Design the plate that joins a robot's turning base reducer to the shoulder above. Datum: shoulder face, joint axis, angles anticlockwise from forward.

- Reducer: output face 11 mm below the datum, 85 mm spigot, sixteen M4 threads on a 77 mm circle.
- Shoulder: rim of 107 mm radius; six M5 threads at radius 98, at ±8°, ±72° and ±128°; 5 mm dowels at ±100°.
- Fixed base: its rim lies 14 mm below the datum, the top of its stop damper 15 mm below at radius 99, and a zero pin reaches in to radius 108 at −156°.
- Harness: 20 mm thick, rising at radius 67 between 165° and 210°.
- Cable brackets: pairs of M3 threads 18 mm apart, one below at radius 67.5, 244°, one above near the centre.
- Steel stop block: 14 mm radially, 26 wide, 16 high, with two M5 screws 13 mm apart across its width, under radius 99 at −26°. A crash pushes it sideways with 19 kN.

In normal running the arm tilts the plate with up to 217 N m. 3,000 a year.

A flat disc with a slot through it suits a gravity die casting in A356, aged to T6 and then milled on both faces. It is 13 mm thick, which leaves 1 mm over the base's rim and 2 mm over its damper. The shoulder's M5 heads pass over that damper, so they are sunk 5 mm into the underside.

Full thickness is needed only at the rim and at the hub over the reducer's screws. Between them I drop the upper face to a 9 mm web. It carries the tilting moment past the harness slot; I estimate about 50 MPa at the slot's end in normal running and several times that when axis 2 hits its stop, to be tested. The slot is 24 mm wide at one end and 28 mm at the other, and up to 36 mm between them, where its straight inner side cuts into the hub. Sharp edges would chafe the harness, above all the milled ones, so I round them by 1 mm: the web's in the die, those in the underside and the hub's top after milling. The short edges up the hub's side are blunt, at 130° or more, and stay. A low rib gives the upper bracket's threads their depth.

Two M5 screws can't hold the stop block by friction, so it sits in a 6 mm deep pocket with 0.1 mm a side. The flank sees 19,000 / (6 × 14) = 226 MPa, about the casting's yield, so a full crash may mark it and it is checked afterwards. A 3 mm notch in the rim faces the zero pin.

The part in CadQuery (millimetres):

```python
"""Swing plate."""

import math
import cadquery as cq

STOCK = 1.5
DRAFT = math.tan(math.radians(1.5))
LEAD_IN = 0.5
EDGE_BREAK = 0.5
DRILL_POINT = 140
PRESS = 0.03  # by which a dowel's bore is smaller than the dowel
MARK_WIDTH, MARK_DEPTH = 3, 1  # the notch that faces the base's zero pin when the joint is at zero
CLEAR = {3: 3.4, 4: 4.5, 5: 5.5}
HEAD = {3: 5.5, 4: 7, 5: 8.5}


def polar(r, angle):
    return r * math.cos(math.radians(angle)), r * math.sin(math.radians(angle))


def bolt_circle(d, count, first=0):
    return [polar(d / 2, first + k * 360 / count) for k in range(count)]


def corners(w, h, x=0, y=0):
    return [(x + i * w / 2, y + j * h / 2) for i, j in ((1, -1), (1, 1), (-1, 1), (-1, -1))]


def rounded(w, h, r, x=0, y=0):
    """An outline is a ring of circles (x, y, r), anticlockwise, joined by their tangents."""
    return [(*c, r) for c in corners(w - 2 * r, h - 2 * r, x, y)]


REDUCER_SPLINE = 85
REDUCER_TAPS = bolt_circle(77, 16)
LOOP_R = 67
LOOP_END = 244
LOOP_TOE = 9
PLATE_R, PLATE_BOTTOM, PLATE_TOP, PILOT_DEPTH = 107, 167, 180, 2
PLATE_THICK = PLATE_TOP - PLATE_BOTTOM
PLATE_WEB = 9  # carries the arm's tilting moment from the rim, past the cable slot, to the hub
PLATE_SCREWS = [polar(98, s * a) for a in (8, 72, 128) for s in (1, -1)]
PLATE_PINS = [polar(98, 100), polar(98, -100)]
ZERO_ANGLE = -156
STOP_BLOCK = (14, 26, 16)
BLOCK_SINK = 6
BLOCK_ANGLE = -26
STOP_1_R = 99
BLOCK_HOLES = [(STOP_1_R, -6.5), (STOP_1_R, 6.5)]
BRACKET_SPAN = 18


def tangents(circles, inset=0):
    """For each circle of an outline: where its arc starts, its middle and where it ends."""
    normals = [
        math.atan2(b[1] - a[1], b[0] - a[0]) - math.acos((a[2] - b[2]) / math.dist(a[:2], b[:2]))
        for a, b in zip(circles, circles[1:] + circles[:1])
    ]
    arcs = []
    for k, (x, y, r) in enumerate(circles):
        turn = (normals[k] - normals[k - 1]) % math.tau
        arcs.append([
            (x + (r - inset) * math.cos(a), y + (r - inset) * math.sin(a))
            for a in (normals[k - 1] + turn * f for f in (0, 0.5, 1))
        ])
    return arcs


def outline(circles, inset, z):
    arcs = tangents(circles, inset)
    sketch = cq.Workplane("XY", origin=(0, 0, z)).moveTo(*arcs[0][0])
    for arc, following in zip(arcs, arcs[1:] + arcs[:1]):
        sketch = sketch.threePointArc(arc[1], arc[2]).lineTo(*following[0])
    return sketch.close().val()


def drafted(circles, levels):
    """An outline lofted through levels (height, inset)."""
    wires = [outline(circles, inset, z) for z, inset in levels]
    return cq.Workplane(obj=cq.Solid.makeLoft(wires, True))


def turned(points):
    """A profile (radius, height) revolved about the Z axis."""
    return cq.Workplane("XZ").polyline(points).close().revolve(360, (0, 0, 0), (0, 1, 0))


def blind_holes(spots, d, depth, pilot, pilot_depth):
    """Tapped or reamed holes in the top face, with the drill that goes before."""
    tip = pilot_depth + pilot / 2 / math.tan(math.radians(DRILL_POINT / 2))
    hole = turned([
        (0, -tip), (pilot / 2, -pilot_depth), (pilot / 2, -depth), (d / 2, -depth), (d / 2, 0), (0, 0),
    ]).val()
    return cq.Workplane("XY").pushPoints(spots).eachpoint(lambda loc: hole.moved(loc))


COLUMN_TIE = (10, -8)
CABLE_SLOT = [(*polar(64, 162), 14), (*polar(68, 180), 13), (*polar(68, 200), 13), (*polar(67, 215), 12)]
SLOT_ROUND = [(1.5, -0.13), (0.5, 0.13), (0.13, 0.5), (-0.13, 1.5), (-2, 1.5)]  # depth under a face and width beyond the slot's wall: a 1 mm round, drawn in three flats


def slot_edge(face, way):
    """What rounds the cable slot's edge in a face at that height, so that it doesn't chafe the harness; way is 1 for a face that looks up, -1 for one that looks down."""
    wall = (face + PLATE_THICK + STOCK + 1) * DRAFT
    return drafted(CABLE_SLOT, [(face - way * depth, -wall - beyond) for depth, beyond in SLOT_ROUND])


# casting
bottom, web = -PLATE_THICK - STOCK, PLATE_WEB - PLATE_THICK
plate = turned([
    (0, bottom), (PLATE_R - 0.4, bottom), (PLATE_R, STOCK), (90, STOCK), (88, web), (50, web), (48, STOCK),
    (30, STOCK), (28, -5), (0, -5),
])
plate = plate.edges("%CIRCLE").filter(lambda e: round(e.radius(), 3) in (28, 50, 88)).fillet(3)
plate = plate.cut(drafted(CABLE_SLOT, [(bottom - 1, 0), (STOCK + 1, -(STOCK + 1 - (bottom - 1)) * DRAFT)]))
hub = cq.Workplane("XY", origin=(0, 0, -PLATE_THICK)).circle(50).extrude(PLATE_THICK + STOCK)
plate = plate.cut(slot_edge(web, 1).cut(hub))  # the web's edge, as far as the hub
plate = plate.union(drafted(rounded(16, 64, 4, COLUMN_TIE[0]), [(-6, 0), (STOCK, (STOCK + 6) * 0.05)]))  # rib under the tall bracket

# shoulder face and underside, with their broken rims
plate = plate.intersect(turned([
    (0, -PLATE_THICK),
    (PLATE_R - 0.4 - EDGE_BREAK, -PLATE_THICK),
    (PLATE_R - 0.4 + EDGE_BREAK, -PLATE_THICK + 2 * EDGE_BREAK),
    (PLATE_R + EDGE_BREAK, -2 * EDGE_BREAK),
    (PLATE_R - EDGE_BREAK, 0),
    (0, 0),
]))

# reducer seat
plate = plate.cut(turned([
    (0, PILOT_DEPTH - PLATE_THICK),
    (REDUCER_SPLINE / 2, PILOT_DEPTH - PLATE_THICK),
    (REDUCER_SPLINE / 2, LEAD_IN - PLATE_THICK),
    (REDUCER_SPLINE / 2 + LEAD_IN, -PLATE_THICK),
    (0, -PLATE_THICK),
]))

# shoulder dowels
plate = plate.cut(blind_holes(PLATE_PINS, 5 - PRESS, 6, 4.8, 7))

# reducer screws
plate = plate.copyWorkplane(cq.Workplane("XY")).pushPoints(REDUCER_TAPS).hole(CLEAR[4])

# shoulder screws, their heads and the broken edges of the counterbores
underside = cq.Workplane(cq.Plane((0, 0, -PLATE_THICK), (1, 0, 0), (0, 0, -1)))
plate = plate.copyWorkplane(underside).pushPoints(PLATE_SCREWS).cboreHole(CLEAR[5], HEAD[5] + 1, 5)
plate = (
    plate.faces("<Z").edges("%CIRCLE")
    .filter(lambda e: abs(e.radius() - (HEAD[5] + 1) / 2) < 1e-3)
    .chamfer(EDGE_BREAK)
)

# stop block
plate = plate.cut(
    cq.Workplane("XY").transformed(rotate=(0, 0, BLOCK_ANGLE))
    .pushPoints(BLOCK_HOLES).circle(5 / 2).extrude(-(PLATE_THICK - BLOCK_SINK + 0.5))
)
plate = plate.cut(
    cq.Workplane("XY").box(26, STOP_BLOCK[1] + 0.2, BLOCK_SINK, centered=(True, True, False))
    .edges("|Z").fillet(2.6)
    .translate((STOP_1_R + 3, 0, -PLATE_THICK))
    .rotate((0, 0, 0), (0, 0, 1), BLOCK_ANGLE)
)

# cable bracket
plate = plate.cut(
    cq.Workplane("XY")
    .transformed(offset=(*polar(LOOP_R + 0.5, LOOP_END), 0), rotate=(0, 0, LOOP_END + LOOP_TOE))  # the lower bracket's post stands inside the harness's loop, which presses outward
    .pushPoints([(0, -BRACKET_SPAN / 2), (0, BRACKET_SPAN / 2)])
    .circle(3 / 2).extrude(-PLATE_THICK)
)

# tall bracket
column_holes = [(COLUMN_TIE[0], COLUMN_TIE[1] + s * BRACKET_SPAN / 2) for s in (-1, 1)]
plate = plate.cut(blind_holes(column_holes, 3, 7.5, 2.5, 8.5))

# zero mark of axis 1
plate = plate.cut(
    cq.Workplane("XY", origin=(0, 0, -PLATE_THICK))
    .pushPoints([polar(PLATE_R - 0.3 - MARK_DEPTH + MARK_WIDTH / 2, ZERO_ANGLE)])
    .circle(MARK_WIDTH / 2).extrude(8)
)

# the slot's milled edges, in the hub's top and the underside
plate = plate.cut(slot_edge(0, 1)).cut(slot_edge(-PLATE_THICK, -1))

result = plate
```
